An idler pulley for a film-drawing belt overhangs from one face of a 12 mm aluminium plate, and this part carries it. The pulley turns on two 6002 bearings (15 × 32 × 9 mm), which sit 10 to 19 mm and 31 to 40 mm from that face, with a spacer between their inner rings. The belt pulls with up to 600 N at 25 mm from the face. An M8 screw comes from behind through a slot 9 mm wide, so that the belt can be tightened by moving the axle; at the front an M5 screw and a washer hold the bearings. Dry indoor use, 24 a year.

Only one side has a plate, so this is a stub axle with a foot. The foot is a collar 20 mm across and 10 mm long: it spans the 9 mm slot, sets the first bearing's distance and touches only its inner ring.

From there a 15 mm journal runs to 39 mm, 1 mm short of the outer bearing's face. The washer therefore clamps the inner rings and not the axle's end.

The weakest section is the journal beside the collar, where the M8 thread runs in. There 600 N × 15 mm on 304 mm³ gives 30 N/mm², low enough for stainless 304. The thread is 15 mm deep, so the screw can be pulled tight enough to hold the axle in its slot by friction.

It is turned from bar and tapped from both ends; journal and collar face are cut in one clamping, so they are square to each other.

CAD program (FreeCAD, mm):

```python
"""Pull axle."""

import FreeCAD as App
import Part
from FreeCAD import Vector
from math import radians, tan

PITCH = {4: 0.7, 5: 0.8, 6: 1, 8: 1.25, 10: 1.5, 12: 1.75, 16: 2}  # ISO 261, coarse
PULL_PLATE_T = 12
PULL_SERVO = {"shoulder": 22, "tip": 51, "end": 5}
UP = Vector(0, 0, 1)
DOWN = Vector(0, 0, -1)


def holes(shape, d, mouths, way, depth, point=False):
    """Holes into a face that looks one way; a blind one ends in the drill's point."""
    for p in mouths:
        shape = shape.cut(Part.makeCylinder(d / 2, depth, p, -way))
        if point:
            shape = shape.cut(Part.makeCone(d / 2, 0, d / 2 / tan(radians(59)), p - way * depth, -way))
    return shape


def tapped(shape, m, mouths, way, depth):
    """Blind threads, with the core hole two pitches deeper."""
    shape = holes(shape, m, mouths, way, depth)
    return holes(shape, round(m - PITCH[m] + 0.01, 1), mouths, way, depth + 2 * PITCH[m], point=True)


def turned(points):
    """The half section of a round piece, as (radius, z), for revolve()."""
    return Part.Face(Part.makePolygon([Vector(r, 0, z) for r, z in points + points[:1]]))


d = 15
collar = 20
shoulder = PULL_SERVO["shoulder"] - PULL_PLATE_T
length = PULL_SERVO["tip"] - PULL_PLATE_T
m_foot = 8
m_head = PULL_SERVO["end"]

p = turned([(0, 0), (collar / 2 - 0.5, 0), (collar / 2, 0.5), (collar / 2, shoulder), (d / 2, shoulder), (d / 2, length - 1), (d / 2 - 0.5, length), (0, length)]).revolve(Vector(0, 0, 0), UP, 360)
p = tapped(p, m_foot, [Vector(0, 0, 0)], DOWN, 2 * m_foot - 1)
p = tapped(p, m_head, [Vector(0, 0, length)], UP, 2 * m_head)

result = p
Part.show(result)
```
